The battery of a library robot stands upright on its deck. This piece locates it there and lets one person take it out from the front. x runs rearward from the pack's middle, y across, and heights count from the deck.

Requirements:
- Pack: 80 (x) x 320 (y) x 350 mm high, 12.5 kg, edges rounded to 5 mm.
- To come out, the pack should not have to rise more than 25 mm.
- Deck threads: M4 at x = 0 and x = -24, y = ±174.
- A steel strap, 25 mm wide, passes over the pack at x = 0 and uses the two threads there.
- Two screw heads, 10.5 mm across and 3.3 mm high, stand on the deck at x = 20, y = ±42. The pack must not rest on them.
- A trim edge stands at x = -47, its top at 25 mm. The pack passes over it on the way out.
- Braking on a ramp pushes the pack along y with 30 N.
- 60 a year.

Two things set this shape: the screw heads under the pack, and the way out to the front.

I lay a 4 mm floor under the pack and cut two 13 mm holes over the heads. They are 3.3 mm high, so they stay below the pack. The same sheet, aluminium 5052, is laser cut and bent up at front and rear. The inside radius is 5 mm, like the pack's edges, so the pack sits flat between walls 82 mm apart.

The front lip is 24 mm high over all, so the pack clears it after a 20 mm lift. The trim in front is 1 mm higher, which makes the whole lift 21 mm, within the 25 mm allowed. The rear wall is 60 mm high and stops the pack when it is pushed in. The lip's outer face is at x = -45, 2 mm short of the trim.

The ends stay open for the strap, whose legs also take the 30 N along y. A tab at each end carries two 5.5 mm holes. One screw in each tab holds the tray alone, so it stays put when the strap comes off.

The part in CadQuery (millimetres):

```python
"""Battery tray. The pack is lifted out over its low front lip."""

import cadquery as cq

SIDES = (1, -1)
CLEAR = {3: 3.4, 4: 4.5, 5: 5.5, 6: 6.6, 8: 9}
SLIDER_X = 140
GUIDE_Y = 42
BATTERY, BATTERY_X, STRAP_WIDE, STRAP_SCREW, BATTERY_TRAY_SCREW = (80, 320, 350), -160, 25, 174, -24  # BATTERY_X and SLIDER_X count from the robot's middle
BATTERY_TRAY_T = 4
BATTERY_R = 5
BATTERY_LIP = 24
BATTERY_WALL = 60
HEAD_HOLE = 13


def battery_screws(x):
    return [(x, side * STRAP_SCREW) for side in SIDES]


t, end = BATTERY_TRAY_T, STRAP_SCREW + 12
x = BATTERY[0] / 2 + 1 + t
bend = BATTERY_R + t

tray = (
    cq.Workplane("XZ")
    .moveTo(-x, BATTERY_LIP)
    .lineTo(-x, bend)
    .tangentArcPoint((-x + bend, 0), relative=False)
    .lineTo(x - bend, 0)
    .tangentArcPoint((x, bend), relative=False)
    .lineTo(x, BATTERY_WALL)
    .lineTo(x - t, BATTERY_WALL)
    .lineTo(x - t, bend)
    .tangentArcPoint((x - bend, t), relative=False)
    .lineTo(-x + bend, t)
    .tangentArcPoint((-x + t, bend), relative=False)
    .lineTo(-x + t, BATTERY_LIP)
    .close()
    .extrude(BATTERY[1] / 2, both=True)
)

x0, x1 = BATTERY_TRAY_SCREW - 9, STRAP_WIDE / 2 + 3
tongue = (
    cq.Workplane("XY")
    .center((x0 + x1) / 2, 0)
    .rect(x1 - x0, 2 * end)
    .extrude(t)
    .edges("|Z")
    .fillet(5)
)

result = (
    tray.union(tongue)
    .copyWorkplane(cq.Workplane("XY", origin=(0, 0, t)))
    .pushPoints(battery_screws(0) + battery_screws(BATTERY_TRAY_SCREW))
    .hole(CLEAR[5], t)
    .pushPoints([(-SLIDER_X - BATTERY_X, side * GUIDE_Y) for side in SIDES])
    .hole(HEAD_HOLE, t)
)
```
